- Pinion shaft that drives a robot's shoulder: a bevel wheel turns it, and it walks round a fixed gear.
- Datum: the lower face of the lower bearing. Positions in mm, upward positive.
- Fixed gear: 187 teeth, module 1.25, 20°, shift −0.3, axis 126.875 away, teeth from −17.5 to −1.5. A cover lies at −20.5.
- Bearings: 15 bore, at 0 to 15.9 and 48.6 to 57.6, with a loose spacer between their inner rings.
- Bevel wheel: 12 bore with a 4 mm keyway, from 58.6 to 73.6. It rests on the upper bearing through a shim of 0.6 to 1.4, and is pulled down from above.
- Load: 21.3 N m when the motor's brake closes; 105 rpm.
- Greased. One in each arm, 300 arms a year.

From the centre distance, the pinion has 2 × 126.875/1.25 − 187 = 16 teeth, shifted +0.3. Cut straight into the shaft, it needs no joint. The brake puts 21.3/0.010 = 2,130 N on it, about 280 MPa at the tooth root, so I use 16MnCr5 and harden the teeth.

The teeth run from −18 to −0.5, a little past the fixed gear at both ends. A 19.5 mm collar then seats the lower bearing as close to them as possible. Bending at that bearing's middle is about 120 MPa in the 15 mm shaft.

The upper step to 12 mm lies 0.5 mm above the top bearing, inside the shim, and the shaft ends 0.5 mm below the wheel's top. So an M5 screw in the end always clamps wheel, shim and bearing rings, never the shaft's own steps. A 12 mm keyseat carries the torque. The shaft is turned on a centre, tapped, keyseated, hobbed, hardened and ground at its seats. Only 1 mm of steel lies between keyseat and thread, so both are masked while the teeth are carburised, and stay tough.

The model, in build123d:

```python
"""Shoulder cross shaft. z runs upward along its axis; the brief's datum, the lower bearing's lower face, is at z = 185.5."""

import math
from collections import namedtuple
from build123d import *

Gear = namedtuple("Gear", "module teeth shift backlash", defaults=(0.04,))  # backlash in modules
Bearing = namedtuple("Bearing", "bore od width flange_d flange_t flange_z", defaults=(0, 0, 0))
CUT = Mode.SUBTRACT
CENTRE = [(0, 0)]


def polar(radius, angle, about=(0, 0)):
    return (about[0] + radius * math.cos(math.radians(angle)), about[1] + radius * math.sin(math.radians(angle)))


def tip(gear):
    return gear.module * (gear.teeth + 2 + 2 * gear.shift)


UPPER_MID = 243.5
EDGE = 0.3
SLIP = 0.04
PITCH = {2: 0.4, 3: 0.5, 4: 0.7, 5: 0.8, 6: 1, 8: 1.25, 10: 1.5}
PRESSURE_ANGLE = 20
SHOULDER_PINION = Gear(1.25, 16, 0.3)
B6002NR = Bearing(15, 32, 9, 36.7, 1.1, 2.1)
BARREL_END = 168
SHOULDER_TEETH = (BARREL_END, 184)
SHOULDER_CARTRIDGE_FOOT = 185.5
BEVEL_BORE, BEVEL_HUB, KEY, KEY_L, KEY_Z = 12, (0.6, 15.6), 4, 12, 251
SHIM_ROOM = 0.5


def steps(start, *runs):
    """Corners (radius, z) of a stepped diameter: each run is a diameter and the z at which it ends."""
    corners = []
    for d, end in runs:
        corners += [(d / 2, start), (d / 2, end)]
        start = end
    return corners


def section(outside, inside=0, edge=EDGE):
    """Half section of a turned piece, its outer edges broken. inside: a plain bore's diameter, or its steps."""
    if not isinstance(inside, list):
        inside = steps(outside[0][1], (inside, outside[-1][1]))
    corners, broken = [Vector(p) for p in outside + inside[::-1]], []
    for before, here, after in zip(corners[-1:] + corners, corners, corners[1:] + corners):
        a, b = here - before, after - here
        size = min(edge, 0.4 * a.length, 0.4 * b.length)
        if here.X > 0 and a.cross(b).Z > 0 and abs(a.dot(b)) < 1e-9 and size and min(a.length, b.length) > 0.45:
            broken += [here - a.normalized() * size, here + b.normalized() * size]
        else:
            broken.append(here)
    return [(p.X, p.Y) for p in broken]


def outline(corners, radius=0):
    """A polygon, with rounded corners if a radius is given."""
    corners = list(corners)
    if sum(a[0] * b[1] - a[1] * b[0] for a, b in zip(corners, corners[1:] + corners)) < 0:
        corners.reverse()
    with BuildSketch() as shape:
        Polygon(*corners, align=None)
        if radius:
            fillet(shape.vertices(), radius)
    return shape.sketch


def prism(shape, z0, z1, mode=Mode.ADD, on=Plane.XY, draft=0, round_end=0):
    """Extrudes a sketch from z0 to z1; with draft it narrows that way, and round_end rounds the far edges."""
    way = on.z_dir * math.copysign(1, z1 - z0)
    with BuildPart() as body:
        for face in (on.offset(z0).location * shape).faces():
            extrude(face if face.normal_at().dot(way) > 0 else -face, abs(z1 - z0), taper=draft)
        if round_end:
            fillet(body.edges().group_by(Axis((0, 0, 0), way))[-1], round_end)
    add(body.part, mode=mode)


def turn(corners, spots=CENTRE, mode=Mode.ADD, on=Plane.XY, radius=0):
    """Revolves a half section about z at each spot."""
    with BuildPart() as body:
        revolve(Plane.XZ * outline(corners, radius), Axis.Z)
    add([on.location * Pos(*spot) * body.part for spot in spots], mode=mode)


def tap(spots, size, mouth, end, on=Plane.XY):
    """A blind thread, with its core hole two pitches deeper."""
    floor = end + math.copysign(2 * PITCH[size], end - mouth)
    turn(steps(mouth, (size, end), (round(size - PITCH[size], 2), floor)) + [(0, floor), (0, mouth)], spots, CUT, on)


def half_tooth(gear, pitch_r, r):
    """Half the angle that an involute tooth takes at radius r."""
    pressure = math.radians(PRESSURE_ANGLE)
    thickness = gear.module * (math.pi / 2 + 2 * gear.shift * math.tan(pressure) - gear.backlash)
    there = math.acos(min(pitch_r * math.cos(pressure) / r, 1))
    return thickness / (2 * pitch_r) + math.tan(pressure) - pressure - math.tan(there) + there


def hob(gear, z0, z1):
    """Cuts the gaps of a spur gear; a tooth stands on +x."""
    pitch_r, top = gear.module * gear.teeth / 2, tip(gear) / 2
    radii = [top + gear.module * depth for depth in (-2.25, -1.1, 0.1)]
    rim = []
    for k in range(gear.teeth):
        for side in (-1, 1):
            rim.append([polar(r, 360 * k / gear.teeth + side * math.degrees(half_tooth(gear, pitch_r, r))) for r in radii[::-side]])
    edges = [e for flank, after in zip(rim, rim[1:] + rim) for e in (Edge.make_three_point_arc(*flank), Edge.make_line(flank[-1], after[0]))]
    gaps = Face(Wire.make_circle(top + 1), Wire.combine(edges))
    add(Pos(0, 0, z0) * Solid.extrude(gaps, (0, 0, z1 - z0)), mode=CUT, clean=False)


def cross_section(pinion, teeth, foot):
    return section(steps(teeth[0], (tip(pinion), teeth[1]), (CROSS_COLLAR, foot), (B6002NR.bore, UPPER_MID + BEVEL_HUB[0] - SHIM_ROOM), (BEVEL_BORE - SLIP / 2, CROSS_END)))


CROSS_COLLAR = 19.5
CROSS_END = UPPER_MID + BEVEL_HUB[1] - SHIM_ROOM
SHOULDER_PINION_TEETH = (SHOULDER_TEETH[0] - 0.5, SHOULDER_TEETH[1] + 1)
SHOULDER_SHAFT = cross_section(SHOULDER_PINION, SHOULDER_PINION_TEETH, SHOULDER_CARTRIDGE_FOOT)
KEY_FLOOR = Plane((BEVEL_BORE / 2 - 2.5, 0, KEY_Z), x_dir=(0, 0, 1), z_dir=(1, 0, 0))  # ISO 773 keyseat, 4 wide and 2.5 deep


def key_outline():
    with BuildSketch() as shape:
        SlotOverall(KEY_L, KEY)
    return shape.sketch


blank = SHOULDER_SHAFT
pinion = SHOULDER_PINION
teeth = SHOULDER_PINION_TEETH
foot = SHOULDER_CARTRIDGE_FOOT

with BuildPart() as shaft:
    turn(blank)
    hob(pinion, teeth[0], foot)
    prism(key_outline(), 0, KEY, CUT, KEY_FLOOR)
    tap(CENTRE, 5, CROSS_END, CROSS_END - 10)

result = shaft.part
```
